On this mower the cutting deck is raised by cranks that swing beside a chassis rail, and each crank needs a journal to turn on. From the rail's face, the crank lies between 20 and 28 mm out and has an 18 mm bore; it should swing freely through about 63 degrees with 0.3 mm of end play each side. An M12 bolt runs through the journal and the rail, with a 24 mm washer at the outer end. In the rail it passes a tube 18 mm across, set in a weld 21 mm wide and dressed flush. If one crank jams, the actuator can load it with 1,500 N along and 1,200 N down, about 1.9 kN together. The pull down comes from a hanger beside the crank, its middle 32.3 mm from the rail's face. Grit and water reach it. 1,200 a year.

If the bolt clamped the crank itself, the crank would bind. So the sleeve is longer than the crank is thick: its journal is 8.6 mm for an 8 mm plate, and the bolt squeezes only sleeve, washer and rail.

It is turned from C45 bar in one piece and zinc plated. The journal is 17.92 mm, a running fit that tolerates some grit. At 1.9 kN it bears with about 13 MPa on average, which suits slow swinging without a liner. The hanger pulls 8.3 mm off the crank's middle and tips it, so in a jam one edge can bear with about 60 MPa; the steel stands that, and a jammed crank hardly turns. Behind it a 24 mm body, 19.7 mm long, sets the crank's distance and gives it a shoulder. That diameter also covers the 21 mm weld, so the foot stands on the rail's sound face.

At the rail the load along bends the body by 1,500 N × 24 mm = 36 N m, and the hanger's pull by 1,200 N × 32.3 mm = 39 N m. Square to each other, they make 53 N m, or about 48 MPa at the chamfered foot, and the bolt's clamp has to keep that foot closed. The 12.2 mm bore keeps the sleeve centred on its bolt.

CAD program (build123d, mm):

```python
"""Pivot sleeve. z = 0 is the washer's end; the foot meets the rail's face at z = 28.3."""

from build123d import *

BOLT_BORE = 12.2
RAIL = 40
RAIL_Y = 294
PLAY = 0.3  # end play of the crank, each side
CRANK_Y = 250
CRANK_T = 8
SLEEVE_D = 18
SLEEVE_BODY = 24
BUSH_L = CRANK_T + 2 * PLAY


def outline(points, radius=0):
    """A polygon, with its corners rounded."""
    area = sum(a[0] * b[1] - a[1] * b[0] for a, b in zip(map(tuple, points), map(tuple, points[1:] + points[:1])))
    with BuildSketch() as shape:
        Polygon(*points[:: 1 if area > 0 else -1], align=None)
        if radius:
            fillet(shape.vertices(), radius)
    return shape.sketch


def turned(points):
    """A body of revolution about z through (diameter, z) points."""
    with BuildPart() as body:
        with BuildSketch(Plane.XZ):
            add(outline([(d / 2, z) for d, z in points]))
        revolve(axis=Axis.Z)
    return body.part


body, journal = RAIL_Y - RAIL / 2 - CRANK_Y + BUSH_L / 2, SLEEVE_D - 0.08

result = turned([(BOLT_BORE, 0), (journal - 0.8, 0), (journal, 0.4), (journal, BUSH_L), (SLEEVE_BODY, BUSH_L), (SLEEVE_BODY, body - 0.5), (SLEEVE_BODY - 1, body), (BOLT_BORE, body)])
```
